Ten small fixings per robot hold its thermoformed top skin down on an aluminium frame. No screw may show from above. That is 5,000 a year.

Datum is the frame's upper face. The frame is 6.35 thick, with a 4.5 mm hole at each place, reached from below. The skin is 3 mm PC-ABS. Its underside is at 10.65, and a round pocket, 23 across and 0.5 deep, is routed into it at each place, so the pocket's floor is at 11.15.

Pulling the deck up by its edge loads the fixing in tension. The worst case is the opposite: somebody stumbles and a heel lands right above one with 1.5 kN. The skin is taken off its frame only for major repairs.

A formed skin can't have bosses of its own, so I bond one on. Moulding it in the skin's own PC-ABS lets one adhesive suit both faces, and the two expand alike.

A 22 mm flange, just under 2 mm thick, sits in the routed pocket. The pocket leaves it 0.5 mm of play all round, but the screw has only 0.15 mm in the frame's hole, so the pocket alone can't place it. All ten are therefore screwed to the frame first, and stay on it until the adhesive has set. The bond has about 370 mm² to hold with. From the flange a stem 8 mm across goes down to the frame, 11.1 mm in all, so the skin is held at its height without being pulled into a dimple.

A 4.2 × 16 thread-forming screw comes up through the frame and bites 9.6 mm deep. Its pilot hole is 3.3 mm at the foot and widens slightly upward. It runs right through, so a plain core pin forms it and trapped air can escape.

The heel is the hard case. Round the frame's 4.5 mm hole the stem bears on 34 mm², so 1.5 kN gives 44 MPa. That is close to what PC-ABS stands, and I want it tested.

The part in CadQuery (millimetres):

```python
"""Deck block. Bonded under the top skin; takes a screw from the deck frame."""

import cadquery as cq

DECK_TOP = 322
WALL = 3
DECK_FRAME_Z = 302
BLOCK_D = 22
BLOCK_SEAT_Z = DECK_TOP - WALL + 0.5
T64 = 6.35
PILOT = {2.9: 2.3, 4.2: 3.3}  # cored holes for thread-forming screws
DECK_FRAME_TOP = DECK_FRAME_Z + T64

height = BLOCK_SEAT_Z - DECK_FRAME_TOP
bore = (
    cq.Workplane("XZ")
    .polyline([(0, 0), (PILOT[4.2] / 2, 0), (PILOT[4.2] / 2 + 0.11, height), (0, height)])
    .close()
    .revolve(360, (0, 0, 0), (0, 1, 0))
)
boss = (
    cq.Workplane("XZ")
    .polyline(
        [
            (0, 0),
            (4, 0),
            (4.2, height - 2),
            (BLOCK_D / 2, height - 2),
            (BLOCK_D / 2, height - 2 + 1.97),
            (0, height - 2 + 1.97),
        ]
    )
    .close()
    .revolve(360, (0, 0, 0), (0, 1, 0))
    .cut(bore)
)

result = boss
```
